The shaft of a 6,000 rpm servo motor, with z measured back from the flange face. Customers clamp hubs on a plain end 14 k6 that reaches z = -30, with a standard M5 centre hole, and an optional lip seal 20 × 30 × 7 sits round the shaft from -1.5 to 5.5. A 6004 bearing (bore 20) lies from 7.5 to 19.5 and must fix the shaft both ways; a 6201 (bore 12) lies from 118.9 to 128.9. The magnet core has a 22 H6 bore from 54.5 to 84.5 and is pressed on from behind. An encoder plugs in at 139.5 with a 7 mm spigot 7 mm long and an M4 screw. Loads are 450 N across at z = -15, 100 N along the shaft and 11.5 N m at peak. Make 10,000 a year.

The highest stress is at the root of the 14 mm end: 450 N × 13 mm gives 22 MPa of bending, and 11.5 N m adds 21 MPa of shear. Plain C45 carries that without hardening. It is turned from bar and hardened under the seal, then end, journals and core seat are ground between centres.

The optional seal asks for more than strength. At 6,000 rpm its lip rubs on the 20 mm land at 6.3 m/s, which calls for about 55 HRC; plain C45 is far softer, and the lip would wear a groove in it. That land is therefore induction hardened to 55 HRC from z = -1 to 5.5, ahead of grinding, and deep enough that at least 0.3 mm of hard steel is left once it is ground. The hardness may fade out over the snap ring's groove, which begins at 6.2.

Diameters fall toward the rear from a 24 mm collar: 22 for the core, 18, then 12 for the bearing. Core and rear bearing therefore go on from behind, and the core stops on the collar. The collar's front face stops the 6004's inner ring, and a snap ring in a groove 19.2 mm across holds it from the other side.

The core seat is 0.04 mm over the nominal bore. Reliefs 0.25 mm deep let the grinding wheel run out at the shoulders. A slope ahead of the 20 mm land helps a seal's lip on, but it begins at 19.2 mm, where a 20 mm seal needs 18 or less; the seal must therefore be fitted over a thin tapered sleeve. The 14 mm end's root is rounded to 0.5 mm.

The part in CadQuery (millimetres):

```python
"""Shaft."""

import math
import cadquery as cq

FRONT_L = 23
STATOR_L = 93
REAR_Z = FRONT_L + STATOR_L
LEAD_IN = 0.3
FRONT_BEARING = (20, 42, 12, 27)  # 6004: bore, outside, width, over the inner ring
FRONT_BEARING_Z = 7.5
CLIP_Z = FRONT_BEARING_Z + FRONT_BEARING[2]
CORE_L = 90
CORE_BORE = 22
CORE_HOLLOW_L = 30
CORE_Z = FRONT_L + (STATOR_L - CORE_L) / 2
REAR_BEARING = (12, 32, 10, 18.4)  # 6201
WAVE_H = 1.6
SHIM_T = 0.5
REAR_FLOOR = 15
REAR_BEARING_Z = REAR_Z + REAR_FLOOR - SHIM_T - WAVE_H - REAR_BEARING[2]
END_D, END_L = 14, 30
SHOULDER_Z, SEAL_LEAD = -2, (0.4, 1)  # a hub seats 0.5 ahead of the lip seal's front; the lead-in for a seal's lip, whose land is induction hardened to 55 HRC from z = -1 to 5.5
CENTRE_THREAD, CENTRE_MOUTH = 12.5, 8.1  # the standard's short counterbore under the cone is left out
COLLAR_D, TAIL_D, PRESS, K_FIT = 24, 18, 0.04, 0.01
CORE_SEAT = (CORE_Z + CORE_HOLLOW_L, CORE_Z + CORE_L - CORE_HOLLOW_L)
ROOT_R = 0.5  # DIN 748
SNAP_GROOVE_W = 1.3
SHAFT_GROOVE_D = 19.2  # ahead of the front bearing; spread over the land, the snap ring is 23.5 across and passes the housing's 24 mm hole
RELIEF_W, RELIEF_DEEP = 1.5, 0.25  # where the grinding wheel runs out
SHAFT_END, PLUG_D, PLUG_L, PLUG_THREAD = 139.5, 7, 7, 9.5  # takes the encoder's plug-in shaft


def lean(height, angle):
    """How far a drafted wall moves over that height."""
    return height * math.tan(math.radians(angle))


def half_section(corners):
    """Half a section through (r, z), to be revolved about z."""
    return cq.Workplane("XZ").polyline(corners).close()


def drilled_depth(pitch, thread):
    return thread + 1.6 * pitch


def tapped(d, pitch, thread):
    """A blind tapped hole below z = 0: the thread, the run of the tap drill and its 140 degree point."""
    core, deep = (d - pitch) / 2, drilled_depth(pitch, thread)
    return half_section(
        [(0, 0), (d / 2, 0), (d / 2, -thread), (core, -thread), (core, -deep), (0, -deep - lean(core, 20))]
    ).revolve(360, (0, 0, 0), (0, 1, 0))


JOURNALS = (END_D + K_FIT, FRONT_BEARING[0] + K_FIT, CORE_BORE + PRESS, REAR_BEARING[0] + K_FIT)
RELIEFS = [(JOURNALS[1], CLIP_Z - RELIEF_W), (JOURNALS[2], CORE_SEAT[0]), (JOURNALS[3], REAR_BEARING_Z)]  # journal, and where its relief begins


def shaft_outline(grinding_stock=0.0):
    """The shaft's outside from end to end, as (r, z)."""
    end, front, seat, rear = [d / 2 + grinding_stock for d in JOURNALS]
    collar, tail, c, lead = COLLAR_D / 2, TAIL_D / 2, 0.5 + grinding_stock, 1 + grinding_stock / LEAD_IN
    lip, ramp = [v * (1 + grinding_stock / SEAL_LEAD[0]) for v in SEAL_LEAD]
    return [(end - c, -END_L), (end, c - END_L), (end, SHOULDER_Z), (front - lip, SHOULDER_Z), (front, SHOULDER_Z + ramp),
            (front, CLIP_Z), (collar - LEAD_IN, CLIP_Z), (collar, CLIP_Z + LEAD_IN),
            (collar, CORE_SEAT[0]), (seat, CORE_SEAT[0]), (seat, CORE_SEAT[1] - lead), (seat - lead * LEAD_IN, CORE_SEAT[1]), (tail, CORE_SEAT[1]),
            (tail, REAR_BEARING_Z - LEAD_IN), (tail - LEAD_IN, REAR_BEARING_Z), (rear, REAR_BEARING_Z), (rear, SHAFT_END - lead), (rear - lead * LEAD_IN, SHAFT_END)]


def make_ring(bore, outside, thick):
    return cq.Workplane("XY").circle(outside / 2).circle(bore / 2).extrude(thick)


shaft = half_section([(0, -END_L), *shaft_outline(), (0, SHAFT_END)]).revolve(360, (0, 0, 0), (0, 1, 0))

# the root of the shaft end, at the shoulder
root = END_D / 2 + ROOT_R
shaft = shaft.edges(
    cq.selectors.BoxSelector((-root, -root, SHOULDER_Z - 0.1), (root, root, SHOULDER_Z + 0.1), boundingbox=True)
).fillet(ROOT_R)

for d, z in RELIEFS:
    shaft = shaft.cut(make_ring(d - 2 * RELIEF_DEEP, 2 * d, RELIEF_W).translate((0, 0, z)))
shaft = shaft.cut(make_ring(SHAFT_GROOVE_D, COLLAR_D, SNAP_GROOVE_W).translate((0, 0, FRONT_BEARING_Z - SNAP_GROOVE_W)))

# the centre hole in the front end
centre = tapped(5, 0.8, CENTRE_THREAD).rotate((0, 0, 0), (1, 0, 0), 180).translate((0, 0, -END_L))
shaft = shaft.cut(centre).faces("<Z").workplane().cskHole(5, CENTRE_MOUTH, 60, depth=4)

# the encoder's socket in the rear end
shaft = shaft.faces(">Z").workplane().cskHole(PLUG_D, PLUG_D + 2 * LEAD_IN, 60, depth=PLUG_L + 1)
shaft = shaft.cut(tapped(4, 0.7, PLUG_L + 1 + PLUG_THREAD).translate((0, 0, SHAFT_END)))

result = shaft
```
